The backrest of a power wheelchair is a bent steel tube, 25 mm outside and 21 mm inside. Each of its two legs is bolted to the seat frame by two M6 bolts that pass right through it.

This part goes into the open lower end of a leg. It must:
- keep the tube from being crushed when the bolts are tightened,
- let the bolts pass, at 20 and 70 mm from the tube's end,
- close the end, without standing out beyond the tube's outside,
- go in by hand before the bolts.

A push of 500 N at the backrest's top, 380 mm above the lower bolt, is shared by the two legs.

Make 40 a year. The chair is used indoors and out.

Each leg takes 250 N at the top. Over the 50 mm between the bolts that becomes 250 × 380/50 = 1.9 kN at the upper bolt. The bolts must therefore be tight, and a 2 mm wall alone would cave in under them.

A solid bar is the simplest prop. It is turned from 6061 to 20.7 mm, which leaves 0.3 mm in the bore, so it slides in by hand yet backs the tube wall almost at once. Steel would weigh three times as much for no gain.

The bar is 80 mm long, which leaves nearly 7 mm of metal beyond the upper bolt's hole. Two 6.6 mm cross holes at 20 and 70 mm pass the bolts, and these also hold the plug in place.

A head of 24.5 mm, 2.5 mm thick, stops it at the right depth and closes the tube. Anodising protects it against the steel around it.

The model, in build123d:

```python
"""Back plug, drawn upside down: the tube's end lies on z = 0, the head above it, and the bar runs into the leg toward -z."""

import math
from functools import cache
from build123d import *

BACK_D = 25
BACK_WALL = 2
BACK_HALF = 158.5
BACK_PATH = [(0, -BACK_HALF, -15), (0, -BACK_HALF, 385), (0, BACK_HALF, 385), (0, BACK_HALF, -15)]
BACK_BOLTS_W = (5, 55)
CUT = Mode.SUBTRACT
CENTRE = [(0, 0)]


def outline(*corners):
    """A polygon; a corner with a third number is rounded to that radius."""
    points, runs = [Vector(c[:2]) for c in corners], []
    for k, (corner, point) in enumerate(zip(corners, points)):
        if len(corner) == 2:
            runs.append([point])
            continue
        back, on = (points[k - 1] - point).normalized(), (points[(k + 1) % len(points)] - point).normalized()
        half, r = math.acos(back.dot(on)) / 2, corner[2]
        runs.append([point + back * (r / math.tan(half)), point + (back + on).normalized() * (r / math.sin(half) - r), point + on * (r / math.tan(half))])
    with BuildSketch() as sketch:
        with BuildLine():
            for k, run in enumerate(runs):
                if (run[0] - runs[k - 1][-1]).length > 1e-6:
                    assert (run[0] - runs[k - 1][-1]).dot(points[k] - points[k - 1]) > 0, f"no room for the radius at {corners[k]}"
                    Line(runs[k - 1][-1], run[0])
                if len(run) == 3:
                    ThreePointArc(*run)
        make_face()
    return sketch.sketch


def prism(sketch, z0, z1, plane=Plane.XY, mode=Mode.ADD):
    extrude(plane.offset(z0) * sketch, amount=z1 - z0, dir=plane.z_dir, mode=mode)


def rods(d, z0, z1, at=CENTRE, plane=Plane.XY, mode=Mode.ADD):
    with BuildSketch() as sketch:
        with Locations(*at):
            Circle(d / 2)
    prism(sketch.sketch, z0, z1, plane, mode)


def holes(d, z0, z1, at=CENTRE, plane=Plane.XY):
    rods(d, z0, z1, at, plane, CUT)


def turned(*corners, at=CENTRE, plane=Plane.XY, mode=Mode.ADD, arc=(0, 360)):
    """Revolves the half section (radius, z) about the plane's normal through each point."""
    section = Rot(Z=arc[0]) * (Plane.XZ * outline(*corners))
    for point in at:
        place = plane.location * Pos(*point)
        revolve(place * section, Axis(place.position, plane.z_dir), arc[1] - arc[0], mode=mode)


def stepped(start, *steps, lead=0.5, inside=False):
    """The half section of steps (diameter, end), with a lead-in on every outside corner."""
    radii = [None] + [d / 2 for d, _ in steps] + [None]
    ends, way, corners = [start] + [z for _, z in steps], -1 if inside else 1, []
    for k in range(1, len(steps) + 1):
        r, z0, z1 = radii[k], ends[k - 1], ends[k]
        free = [other is None or way * (r - other) > lead for other in (radii[k - 1], radii[k + 1])]
        corners += [(r - way * lead, z0), (r, z0 + lead)] if free[0] else [(r, z0)]
        corners += [(r, z1 - lead), (r - way * lead, z1)] if free[1] else [(r, z1)]
    return [(0, start), *corners, (0, ends[-1])]


def shaft(start, *steps, lead=0.5):
    turned(*stepped(start, *steps, lead=lead))


ACROSS = Plane.XZ


@cache
def make_back_plug():
    # Solid, so that the bolts don't crush the tube
    with BuildPart() as plug:
        shaft(-80, (BACK_D - 2 * BACK_WALL - 0.3, 0), (BACK_D - 0.5, 2.5), lead=0.8)
        holes(6.6, -BACK_D, BACK_D, [(0, BACK_PATH[0][2] - w) for w in BACK_BOLTS_W], ACROSS)
    return plug.part


result = make_back_plug()
```
